This board stiffens a walker's padded forearm rest and carries its foam and cover. It lies on a 5 mm steel frame, open to the rear, that spans 285 mm back to 238 forward and 235 to each side, with arms 50 mm wide. x runs forward, y left. M6 screws come up at (−200, ±200), (30, ±200) and (185, ±175).

Standing on the frame are 14 mm screw heads at (−245, ±200) and (105, −200), an 18 mm hexagon nut at (105, 200), 9.5 mm heads at (229, ±61) and (212, ±51), 8 mm clip screws at (143, 190) and (189, 133), and a 50 mm stop-button housing at (207, 0), round which the 1 mm cover is tucked. A 3 mm cord comes up through the nut, arches to 15 mm above the frame and runs by (147, 177) and (193, 102) to the housing; its clipped coupling, on the middle stretch, is 12 mm high. The patient leans with 800 N and needs 320 mm between the arms. Two a year.

Everything on the frame except the stop button has to disappear under a flat pad, so the board needs depth as well as stiffness. Plywood of 15 mm gives both, holds wood inserts, and is routed in one set-up from below without tooling.

The plan is a horseshoe, 561 by 532 mm, that overhangs the frame by 16 to 31 mm outside, so no steel edge meets the forearm. The arms are 84 mm wide and leave 364 mm between them, 362 with the cover on.

Six 8.5 mm holes take M6 inserts. The screw heads get 16 and 12 mm holes, and the nut 24 mm, more than its 21 mm across corners. The housing's hole is 53 mm: 50, two layers of cover and 1 mm of play.

The coupling, and the cord where it arches out of the nut, are too high for a groove that would leave useful wood, so the first two stretches of the cord's way are slots 16 mm wide, cut right through, with a branch to each clip screw. The last stretch holds only the cord and is a groove 8 mm wide and 5 deep, which keeps the wood above it whole.

The model, in build123d:

```python
"""Pad board."""

from build123d import *

CLIP_REACH = 8
FRONT_POST = 105
REAR_POST = -245
POST_Y = 200
FRAME_Z, FRAME_T = 998, 5
PAD_Z = FRAME_Z + FRAME_T
BOARD_T = 15
VINYL_T = 1
PAD_PLAN = dict(rear=-307, front=254, outer=266, corner=180, notch=99, inner=182, hollow=140, tip=25)
PAD_SCREWS = [(x, s * y) for x, y in ((-200, POST_Y), (30, POST_Y), (185, 175)) for s in (-1, 1)]
INSERT_PILOT = 8.5
GRIP_X = 310
GRIP_Y = 125
STEM_SPLAY = 30
STEM_DROP = 13
CLAMP_AT = 112
CLAMP_SCREW_Y = 15.5
CLAMP_SCREW_X = 10
STOP_X = 207
HOUSING_D = 50
CORD_D = 3
CORD_GROOVE, CORD_GROOVE_DEEP, CORD_ROOM, STUD_ROOM = 8, 5, 16, 24  # the groove under the pad's board, and the slot through it for nut, clips and coupling
CORD_WAY = [(FRONT_POST, POST_Y), (147, 177), (193, 102), (STOP_X, 0)]
CORD_CLIP_AT, COUPLING_AT, COUPLING_D, COUPLING_HALF = 38, 45, 9.5, 30  # along the way's first and second straight; the coupling passes the stud's nut
CUT = Mode.SUBTRACT


def horseshoe(rear, front, outer, corner, notch, inner, hollow, tip, grow=0):
    """Plan of the board, open to the rear."""
    rear, front, outer, notch, inner = rear - grow, front + grow, outer + grow, notch - grow, inner - grow
    with BuildSketch() as plan:
        Polygon((rear, -outer), (front, -outer), (front, outer), (rear, outer), (rear, inner), (notch, inner), (notch, -inner), (rear, -inner), align=None)
        for x, radius in ((front, corner + grow), (notch, hollow - grow), (rear, tip + grow)):
            fillet(plan.vertices().filter_by(lambda v: abs(v.X - x) < 1e-6), radius)
    return plan.sketch


POSTS = [(FRONT_POST, -1), (FRONT_POST, 1), (REAR_POST, 1), (REAR_POST, -1)]
POST_PLACES = [(x, s * POST_Y) for x, s in POSTS]


def stem_at(side):
    """Under a handgrip, on the axis of the level part of its tube, which a clamp holds under the frame; x points the way the tube runs out."""
    return Pos(GRIP_X, side * GRIP_Y, FRAME_Z - STEM_DROP) * Rot(0, 0, side * STEM_SPLAY)


def clamp_at(side):
    return stem_at(side) * Pos(-CLAMP_AT, 0, 0) * Rot(0, 0, 90 + 90 * side)


CLAMP_SCREWS = [tuple((clamp_at(s) * Pos(x, CLAMP_SCREW_Y, 0)).position)[:2] for s in (-1, 1) for x in (-CLAMP_SCREW_X, CLAMP_SCREW_X)]
POST_SCREWS = [place for place in POST_PLACES if place != CORD_WAY[0]]
BOARD_HOLES = [(INSERT_PILOT, PAD_SCREWS), (16, POST_SCREWS), (12, CLAMP_SCREWS)]  # inserts, and room for the heads on the frame
CORD_WAYS = [(Vector(b) - Vector(a)).normalized() for a, b in zip(CORD_WAY, CORD_WAY[1:])]
CORD_RUNS = [Plane((*start, PAD_Z), x_dir=(ahead.Y, -ahead.X, 0), z_dir=(0, 0, 1)).location for start, ahead in zip(CORD_WAY, CORD_WAYS)]  # y runs along each straight
CORD_CLIPS = [(bore, run * Location((0, along, 0), (0, 0, 180))) for bore, run, along in zip((CORD_D, COUPLING_D), CORD_RUNS, (CORD_CLIP_AT, COUPLING_AT + COUPLING_HALF / 2))]
CORD_CLIP_LEGS = [[tuple((clip * Pos(x, 0)).position)[:2] for x in (0, bore / 2 + CLIP_REACH)] for bore, clip in CORD_CLIPS]  # from the cord to the screw
CORD_SLOTS = [CORD_WAY[:-1], *CORD_CLIP_LEGS]
HOUSING_HOLE = HOUSING_D + 2 * VINYL_T + 1
BOARD_ROOMS = [(HOUSING_HOLE, CORD_WAY[-1:]), (STUD_ROOM, CORD_WAY[:1])]


def cord_groove(corners, width):
    with BuildSketch() as groove:
        for a, b in zip(corners, corners[1:]):
            SlotCenterPoint((Vector(a) + Vector(b)) / 2, b, width)
    return groove.sketch


with BuildPart() as board:
    with BuildSketch():
        add(horseshoe(**PAD_PLAN))
        for d, places in BOARD_HOLES + BOARD_ROOMS:
            with Locations(*places):
                Circle(d / 2, mode=CUT)
        for corners in CORD_SLOTS:
            add(cord_groove(corners, CORD_ROOM), mode=CUT)
    extrude(amount=BOARD_T)
    extrude(cord_groove(CORD_WAY, CORD_GROOVE), CORD_GROOVE_DEEP, mode=CUT)

result = board.part
```
